- Rear upper body of a small indoor tracked robot. Datum: floor under the turret axis; x left, y rear, z up (mm).
- Lower hull: 132 wide, rim at z 69; M3 screws come up at x ±59.5, y -56 and 72. A hood meets it at y -66.
- Turret ring: Ø131.6 on the deck at z 130; four Ø7.6 x 1.6 threaded M3 spigots at radius 58.5, 45° off the axes. Servo and cables need Ø100.
- Two gearmotors, Ø25 x 64: axis y 95.5, z 79, faces at x ±65.5, Ø7 boss, two M3 holes 17 apart. Track pull 17 N, 22 outside each face.
- Rollers: M4 bolts at y -19, z 102, in Ø5.8 sleeves with Ø8 x 1.5 collars.
- Mast: Ø9 at x -46, y 102, foot at z 106.4, locked from the front at z 116.
- Vents, 36 x 26: deck (31, 94); tail x ±42, z 109.
- Tail switches at z 115: 13 x 19.4 high at x -12, 19.4 x 22 high at x 9.
- One a year.

One piece has to hold turret, motors, rollers and mast in line. For a single unit I print it in PETG with the flat deck on the bed and 2 mm walls.

The motor faces lie at x ±65.5, inside the thickness of a wall that ends at 66. So each motor gets a 30 mm square pad, 3 mm thick, that stands 2.5 mm outside the wall. Countersunk screws keep their heads out of the sprocket's way. The pads and the cradles round the gearboxes are open below, so the motors slide up into place.

The deck's side edges are rounded to 4.5 mm, and the turret ring would overhang them. A local ring of material fills the edge out to the turret's radius.

The mast stands in a Ø16 socket, 23.6 mm deep, with two ribs to the side wall. Each roller has a block with a pocket, so its nut can't turn. Bosses at the rim take brass inserts for the screws from below.

The part in build123d (millimetres):

```python
"""Upper hull."""

import functools
import math
from build123d import *

SIDES = (1, -1)  # left, right
UP = (Align.CENTER, Align.CENTER, Align.MIN)
CUT, KEEP = Mode.SUBTRACT, Mode.INTERSECT
WALL = 2
FIT = 0.25
LEAD_IN = 0.4
GRIP, BOSS_D, BOSS_L = 3, 9, 8.5
M3_CLEAR = 3.4
M3_HEAD_ROOM = 6.4
M3_SINK_D = 6.72
INSERT_DEPTH = 7
HALF, BELLY, DECK, EDGE_R, DECK_EDGE_R = 66, 22, 130, 4.5, 2
NOSE_ARCS = [(96, 43.5), (74, 40), (20, 28), (62, 68.5)]  # radius and sweep, from the deck's front edge round to the belly
TAIL_LINE = [(118.5, DECK), (115.5, 90), (109, 58), (103, 44), (94, 33), (83, BELLY)]
FRONT_SEAM = -66
WAIST_SEAM = 69
FAR = 200  # beyond the hull
INSIDE = HALF - WALL
PILLAR_X = 59.5
PILLAR_Y = (-56, 72)
DECK_OPENING = 100  # for the pan servo and the turret's cables
VENT_L = 42
VENT_W = 32
VENT_RIM = 3
VENT_AT = (31, 94)
TAIL_VENT_X, TAIL_VENT_Z, SWITCH_X, SWITCH_Z = 42, 109, (-12, 9), 115
SWITCH_CUT_L = 19.4
SWITCH_CUT_W = (13, 22)
ROAD_WHEELS, IDLER, ROLLER, SPROCKET = [(-123.5, 26), (-36, 26), (54, 26)], (-142.5, 71.5), (-19, 102), (95.5, 79)
SPACER_D, SPACER_BORE = 5.8, 4.1  # sleeves over M4 bolts, a little thicker than the axles
COLLAR_D, COLLAR_T = 8, 1.5  # each sleeve has a collar and runs on through the wall to its nut, so the bolt clamps metal only
AXLE_BOSS, AXLE_BLOCK, AXLE_CLEAR = 7, (15, 16), SPACER_D + 0.2
M4_NUT_AF, M4_NUT_H = 7, 5  # ISO 10511
MOTOR_D = 25
MOTOR_BOSS = 7
MOTOR_HOLES = 17
MOTOR_X, MOTOR_WALL, MOTOR_PAD, CRADLE_L = 65.5, 3, 30, 6.5  # a low pad behind each sprocket lets the two motors lie end to end
TURRET_R = 65.8
RING_SCREW_R, RING_SPIGOT_D, RING_SPIGOT_H = 58.5, 7.6, 1.6
MAST_AT = (-46, 102)
MAST_D = 9
MAST_WALL = 1
MAST_Z = 106.4
SOCKET_D, SOCKET_PLAY, SOCKET_FLOOR, MAST_SCREW_Z = 16, 0.2, 2.4, 116
X, Y, Z, FLIP = Vector(1, 0, 0), Vector(0, 1, 0), Vector(0, 0, 1), Rot(180, 0, 0)


def facing(point, way, across=None):
    """A place whose z points along way."""
    return Location(Plane(point, x_dir=across, z_dir=way))


def lift(z):
    return Pos(0, 0, z)


def around(radius, angles, z, way):
    return [facing(Vector(radius, 0, z).rotate(Axis.Z, angle), way) for angle in angles]


def on_tail(x, z, row=0):
    """A place on the tail wall, between one point of its outline and the next."""
    (y1, z1), (y0, z0) = TAIL_LINE[row:row + 2]
    return facing((x, y0 + (y1 - y0) * (z - z0) / (z1 - z0), z), (0, z1 - z0, y0 - y1), X)


WAIST_JOINTS = [facing((s * PILLAR_X, y, WAIST_SEAM), -Z) for s in SIDES for y in PILLAR_Y]
RING_JOINTS = around(RING_SCREW_R, (45, 135, 225, 315), DECK - RING_SPIGOT_H, -Z)
MAST_JOINT = facing((MAST_AT[0], MAST_AT[1] - MAST_D / 2 - 7, MAST_SCREW_Z), -Y)
ORIGIN = [Pos(0, 0, 0)]
VENTS = [Pos(*VENT_AT, DECK), *[on_tail(s * TAIL_VENT_X, TAIL_VENT_Z) for s in SIDES]]
SWITCHES = [on_tail(x, SWITCH_Z) * Rot(0, 0, turn) for x, turn in zip(SWITCH_X, (90, 0))]  # drives, main
AXLE_SPOTS = [*ROAD_WHEELS, IDLER, ROLLER]
AXLES = [facing((s * HALF, *spot), s * X, Y if spot == IDLER else Z) for s in SIDES for spot in AXLE_SPOTS]  # x runs along the slot
MOTORS = [facing((s * MOTOR_X, *SPROCKET), s * X, s * Y) for s in SIDES]
MOTOR_JOINTS = [motor * Pos(s * MOTOR_HOLES / 2, 0, MOTOR_WALL) for motor in MOTORS for s in SIDES]


def block(x, y, z, mode=Mode.ADD):
    """A box between limits."""
    with Locations((min(x), min(y), min(z))):
        Box(max(x) - min(x), max(y) - min(y), max(z) - min(z), align=Align.MIN, mode=mode)


def boss(places, d, start, end, mode=Mode.ADD):
    """A cylinder along the z of each place."""
    with Locations(*[place * Pos(0, 0, min(start, end)) for place in places]):
        Cylinder(d / 2, abs(end - start), align=UP, mode=mode)


def bore(places, d, start, end):
    boss(places, d, start, end, CUT)


def socket(places, d, depth):
    """A bore that goes down from each place, with a chamfered mouth."""
    bore(places, d, -depth, 0)
    with Locations(*places):
        Cone(d / 2, d / 2 + LEAD_IN, LEAD_IN, align=(Align.CENTER, Align.CENTER, Align.MAX), mode=CUT)


def oblong(places, d, ends, depth):
    """A round-ended slot between two stations on the x of each place."""
    bore([place * Pos(x, 0) for place in places for x in set(ends)], d, -depth, 1)
    if ends[0] != ends[1]:
        with Locations(*places):
            block(ends, (-d / 2, d / 2), (-depth, 1), CUT)


def insert_holes(joints, d=3, depth=INSERT_DEPTH):
    socket(joints, d + 1, depth)


def screw_holes(joints, reach=0):
    """Clearance for M3, with room for the head and the key as far as reach."""
    bore(joints, M3_CLEAR, -1, GRIP + 1)
    if reach:
        bore(joints, M3_HEAD_ROOM, GRIP, reach)


def countersinks(places, depth):
    with Locations(*places):
        CounterSinkHole(M3_CLEAR / 2, M3_SINK_D / 2, depth, 90)


def turned(*points):
    """A profile of (radius, z), revolved about z."""
    with BuildSketch(Plane.XZ) as profile:
        with BuildLine():
            Polyline(*points, close=True)
        make_face()
    revolve(profile.sketch, Axis.Z)


def slab(width, height, radius, place, start, end, mode=Mode.ADD):
    """A rounded rectangle, extruded along the z of a place."""
    with BuildSketch(Plane(place).offset(start)) as outline:
        RectangleRounded(width, height, radius)
    extrude(outline.sketch, end - start, dir=Plane(place).z_dir, mode=mode)


@functools.cache
def hull_skin(inset=0):
    """The whole hull as one body; with an inset, the room inside it."""
    with BuildPart() as skin:
        with BuildSketch(Plane.YZ):
            with BuildLine():
                edge = Line((FAR, DECK), (FRONT_SEAM, DECK))
                for radius, sweep in NOSE_ARCS:
                    edge = JernArc(edge @ 1, edge % 1, radius, sweep)
                Polyline(edge @ 1, (FAR, (edge @ 1).Y), (FAR, DECK))
            make_face()
            if inset:
                offset(amount=-inset, kind=Kind.INTERSECTION)
        extrude(amount=HALF - inset, both=True)
        fillet(skin.faces().filter_by(Axis.X).edges(), EDGE_R - inset)
        with BuildSketch(Plane.YZ):
            top, knee = Vector(TAIL_LINE[0]), Vector(TAIL_LINE[1])
            with BuildLine():
                Polyline(TAIL_LINE[-1], (-FAR, BELLY), (-FAR, FAR), top + (top - knee), knee)
                Spline(*TAIL_LINE[1:])
            make_face()
            if inset:
                offset(amount=-inset, kind=Kind.INTERSECTION)
        extrude(amount=FAR, both=True, mode=KEEP)
    return skin.part


def hull_shell(y, z):
    """The hull's wall between seams."""
    add(hull_skin())
    block((-FAR, FAR), y, z, KEEP)
    add(hull_skin(WALL), mode=CUT)


def web(x, y, z):
    """A block on each side of the hull that runs into its wall."""
    with BuildPart() as pair:
        for s in SIDES:
            block([s * limit for limit in x], y, z)
        add(hull_skin(WALL / 2), mode=KEEP)
    add(pair.part)


def axles_at(spots):
    return [axle for axle, spot in zip(AXLES, 2 * AXLE_SPOTS) if spot in spots]


def axle_seats(spots):
    """A block for each axle, with a seat for its sleeve and a pocket that its nut drops into from above."""
    places, low = axles_at(spots), spots[0] in ROAD_WHEELS
    half, depth, flat = AXLE_BLOCK[0] / 2, AXLE_BLOCK[1], M4_NUT_AF / 2 + 0.2
    corner, room = flat / math.cos(math.radians(30)), M4_NUT_H + 0.4
    for y, z in spots:
        web((HALF - depth, HALF), (y - half, y + half), (z - half, z + half))
    with BuildSketch(*[Plane(place).offset(-AXLE_BOSS) for place in places]) as slot:
        Polygon((-corner, 0), (-corner / 2, -flat), (half + 1, -flat), (half + 1, flat), (-corner / 2, flat), align=None)
        if low:  # the nut's lowest corner lies in a slit of the belly
            Rectangle(2 * half, 3)
    extrude(slot.sketch, -room, mode=CUT)
    bore(places, AXLE_CLEAR, -AXLE_BOSS, 0)
    bore(places, SPACER_BORE + 0.3, 1 - depth, -AXLE_BOSS)
    oblong(places, COLLAR_D + 0.4, (-half * low, 0), COLLAR_T)


mast, rim = [Pos(*MAST_AT)], DECK - EDGE_R
with BuildPart() as ribs:  # brace the mast's socket against the side wall
    with Locations(*[mast[0] * Rot(0, 0, angle) for angle in (145, 215)]):
        block((SOCKET_D / 2 - 2, 2 * SOCKET_D), (-1, 1), (MAST_Z - SOCKET_FLOOR, DECK))
    add(hull_skin(WALL / 2), mode=KEEP)
with BuildPart() as pads:  # below the seam they hang outside the tail's wall
    for motor in MOTORS:
        slab(MOTOR_PAD, MOTOR_PAD, MOTOR_PAD / 5, motor, 0, MOTOR_WALL)
    block((-HALF - FIT, HALF + FIT), (0, FAR), (0, WAIST_SEAM), CUT)
with BuildPart() as upper:
    hull_shell((FRONT_SEAM, FAR), (WAIST_SEAM, FAR))
    web((0, HALF), (FRONT_SEAM, FRONT_SEAM + GRIP), (DECK - 6, DECK))
    with BuildSketch(Plane.YZ):  # the deck's front edge is rounded, up to the turret
        with Locations((FRONT_SEAM + DECK_EDGE_R, DECK - DECK_EDGE_R)):
            Rectangle(DECK_EDGE_R, DECK_EDGE_R, align=(Align.MAX, Align.MIN))
            Circle(DECK_EDGE_R, mode=CUT)
    extrude(amount=HALF, both=True, mode=CUT)
    turned((TURRET_R - 3, rim), (TURRET_R, rim), (TURRET_R, DECK), (TURRET_R - 3, DECK))  # seat of the turret ring
    boss(RING_JOINTS, 11, -RING_SPIGOT_H / 2, GRIP)
    bore(ORIGIN, DECK_OPENING, rim, DECK)
    socket([joint * lift(-RING_SPIGOT_H) * FLIP for joint in RING_JOINTS], RING_SPIGOT_D + 2 * FIT, RING_SPIGOT_H)
    screw_holes(RING_JOINTS)
    web((INSIDE - 4, HALF), (FRONT_SEAM, FRONT_SEAM + GRIP), (WAIST_SEAM, DECK - 5))
    for y in PILLAR_Y:
        web((PILLAR_X - BOSS_D / 2, HALF), (y - BOSS_D / 2, y + BOSS_D / 2), (WAIST_SEAM, WAIST_SEAM + BOSS_L))
    insert_holes(WAIST_JOINTS)
    axle_seats([ROLLER])
    web((MOTOR_X - CRADLE_L, HALF), (SPROCKET[0] - MOTOR_PAD / 2, FAR), (WAIST_SEAM, SPROCKET[1] + MOTOR_PAD / 2))  # cradles round the gearboxes
    web((INSIDE - WALL, HALF), (SPROCKET[0] - MOTOR_PAD / 2, SPROCKET[0] + MOTOR_PAD / 2), (WAIST_SEAM, DECK))
    add(pads.part)
    for d, start, end in ((MOTOR_D + 2 * FIT, -CRADLE_L, 0), (MOTOR_BOSS + 2 * FIT, 0, MOTOR_WALL)):  # the motors slide up into place
        bore(MOTORS, d, start, end)
        for s in SIDES:
            block((s * (MOTOR_X + start), s * (MOTOR_X + end)), (SPROCKET[0] - d / 2, SPROCKET[0] + d / 2), (0, SPROCKET[1]), CUT)
    countersinks(MOTOR_JOINTS, MOTOR_WALL + 1)
    boss(mast, SOCKET_D, MAST_Z - SOCKET_FLOOR, DECK - 1)
    add(ribs.part)
    boss([MAST_JOINT], BOSS_D, -BOSS_L, 0)
    socket([Pos(*MAST_AT, DECK)], MAST_D + SOCKET_PLAY, DECK - MAST_Z)
    bore(mast, MAST_D - 2 * MAST_WALL, MAST_Z - SOCKET_FLOOR, MAST_Z)
    insert_holes([MAST_JOINT], depth=5)
    bore([MAST_JOINT], M3_CLEAR, -BOSS_L, 0)
    for vent in VENTS:
        slab(VENT_L - 2 * VENT_RIM, VENT_W - 2 * VENT_RIM, 2, vent, -WALL - 0.2, 1, CUT)
    for switch, width in zip(SWITCHES, SWITCH_CUT_W):
        with Locations(switch):
            Box(SWITCH_CUT_L, width, 2 * WALL + 1, mode=CUT)

result = upper.part
```
